A shelf behind a carving head carries the cross drive over the gantry beam. Datum: middle of its top front edge; x across, y back.

- Saddle, in front: M8 screws at x ±79, ±133, ±172, 12.7 mm down.
- Drive, on top: axis at y 84, its 52 mm barrel reaching 30 mm down; M8 at x ±75, y 46 and 146; M6 at x ±16, y 269. Its rack pushes sideways at y 102, up to 2,125 N.
- Rack top: 31.5 mm down.
- Chain block, below: M6 at x -76, y 214 and 302. Cable bundle: 50 mm hole at x -170, y 258.
- Switch, below: M3 at x -205 ±5.25, y 29.
- 12 mm line holes: x ±225 and -205, y 9.
- Hood: 490 mm wide inside; M5 in the side edges at y 135 and 300, 12.7 mm down.
- Oiler, on the rear edge at y 318: M5 at x -170 ±40, 12.7 mm down. Earth screw, on top: M5 at x -170, y 190.
- End buffers strike the sides at y 77, 19 mm down, with 6.3 J.
- 100 a year.

Nearly everything behind the head is screwed to this piece, on its top, underside and all four edges. That calls for solid plate, not a folded or welded tray.

Aluminium 6061, 25.4 mm thick, leaves 8.7 mm of metal above and below the M8 threads in the front edge, and still clears the rack by 6.1 mm. The buffers' centres lie 6.4 mm above the underside, so about four fifths of each 25 mm face meets solid metal.

The rack pushes sideways 102 mm behind the saddle, a moment of 2,125 x 0.102 = 217 N m. The six front screws are spread over 344 mm, so the outermost sees only about 350 N from it.

A 58 mm hole gives the drive's barrel 3 mm all round, because the drive is shifted to set the tooth mesh. The outline fills the hood, 490 x 318 mm. It is routed from plate, and the holes are drilled and tapped in a jig.

CAD program (FreeCAD, mm):

```python
"""Shelf. z = 0 is its underside, so the brief's datum lies at z = 25.4."""

import FreeCAD as App
import Part
from FreeCAD import Vector

REAR = Vector(0, 1, 0)
FRONT = Vector(0, -1, 0)
UP = Vector(0, 0, 1)
DOWN = Vector(0, 0, -1)
BOTH = (-1, 1)
PITCH = {3: 0.5, 4: 0.7, 5: 0.8, 6: 1, 8: 1.25, 10: 1.5, 12: 1.75, 20: 2.5}
TAP_DRILL = {3: 2.5, 4: 3.3, 5: 4.2, 6: 5, 8: 6.8, 10: 8.5, 12: 10.2, 20: 17.5}
DRILL_POINT = 0.3  # height of a 118 degree point, in diameters


def tapped(size, spots, out, depth, blind=True):
    """Cutters for tapped holes; a blind one has its tap drill run on past the thread."""
    cutters = drilled(size, spots, out, depth)
    if blind:
        d = TAP_DRILL[size]
        run_out = 2.5 * PITCH[size]
        for spot in spots:
            thread_end = spot - out * depth
            drill_end = thread_end - out * run_out
            cutters.append(Part.makeCylinder(d / 2, run_out, thread_end, out * -1))
            cutters.append(Part.makeCone(d / 2, 0, DRILL_POINT * d, drill_end, out * -1))
    return cutters


def drilled(d, spots, out, depth):
    return [Part.makeCylinder(d / 2, depth, spot, out * -1) for spot in spots]


def row(count, pitch):
    return [(k - (count - 1) / 2) * pitch for k in range(count)]


LOOM_HOLE = 50
SWITCH_SPOTS = row(2, 10.5)
LINK_PITCH = 46
LINK_FIX = 22
REDUCER_Y = (-52, 174)
REDUCER_SPOTS = [(x, y) for x in row(2, 150) for y in (-38, 62)]
MESH_BLOCK = (50, 15.875, 15.875)
MESH_Y = REDUCER_Y[1] + 3 + MESH_BLOCK[1] / 2
MESH_FEET = row(2, 32)
CARTRIDGE_ROOM = 58


def reducer_taps(y, z):
    """What a reducer needs in a carrier z thick, its pinion at (0, y)."""
    return [*tapped(8, [Vector(a, y + b, z) for a, b in REDUCER_SPOTS], UP, z, False),
            *tapped(6, [Vector(a, y + MESH_Y, z) for a in MESH_FEET], UP, z, False)]


HEAD_W = 490
SHELF = (HEAD_W, 318, 25.4)
SHELF_SCREWS = [s * x for s in BOTH for x in (79, 133, 172)]
X_PINION = 84
X_SWITCH = (-205, 29)
X_CHAIN_END, X_CHAIN_Y, SHELF_LOOM = -100, 258, -170
HOOD_SCREWS = [(y, -SHELF[2] / 2) for y in (135, 300)]
PUMP_X = -170
PUMP_HOLES = row(2, 80)
CHAIN_BLOCK_SPOTS = row(2, 88)
X_CHAIN_FIX = X_CHAIN_END + LINK_PITCH - LINK_FIX
SHELF_EARTH = tapped(5, [Vector(SHELF_LOOM, 190, SHELF[2])], UP, 13)
X_OIL_X, LEAD_WAY_Y = 225, 9  # four oil lines, two to each outer hole, and the X switch's lead drop through the shelf
SHELF_HOLES = [
    *reducer_taps(X_PINION, SHELF[2]),
    *drilled(12, [Vector(x, LEAD_WAY_Y, SHELF[2]) for x in (-X_OIL_X, X_SWITCH[0], X_OIL_X)], UP, SHELF[2]),
    *tapped(6, [Vector(X_CHAIN_FIX, X_CHAIN_Y + y, SHELF[2]) for y in CHAIN_BLOCK_SPOTS], UP, SHELF[2], False),
    *tapped(3, [Vector(X_SWITCH[0] + x, X_SWITCH[1], 0) for x in SWITCH_SPOTS], DOWN, 9),
    *tapped(8, [Vector(x, 0, SHELF[2] / 2) for x in SHELF_SCREWS], FRONT, 17),
]
for s in BOTH:
    SHELF_HOLES += tapped(5, [Vector(s * HEAD_W / 2, y, SHELF[2] + z) for y, z in HOOD_SCREWS], Vector(s, 0, 0), 11)
SHELF_HOLES += tapped(5, [Vector(PUMP_X + x, SHELF[1], SHELF[2] / 2) for x in PUMP_HOLES], REAR, 11)
SHELF_HOLES += SHELF_EARTH


def bore(d, depth, at, out, lead=0.5):
    """A seat with a lead-in."""
    return [Part.makeCone(d / 2 + lead, d / 2, lead, at, out * -1),
            Part.makeCylinder(d / 2, depth - lead, at - out * lead, out * -1)]


shelf = Part.makeBox(*SHELF, Vector(-SHELF[0] / 2, 0, 0))
shelf = shelf.cut(Part.makeCylinder(CARTRIDGE_ROOM / 2, SHELF[2], Vector(0, X_PINION, 0)))
shelf = shelf.cut(bore(LOOM_HOLE, SHELF[2], Vector(SHELF_LOOM, X_CHAIN_Y, SHELF[2]), UP))
shelf = shelf.cut(SHELF_HOLES)

result = shelf.removeSplitter()
Part.show(result)
```
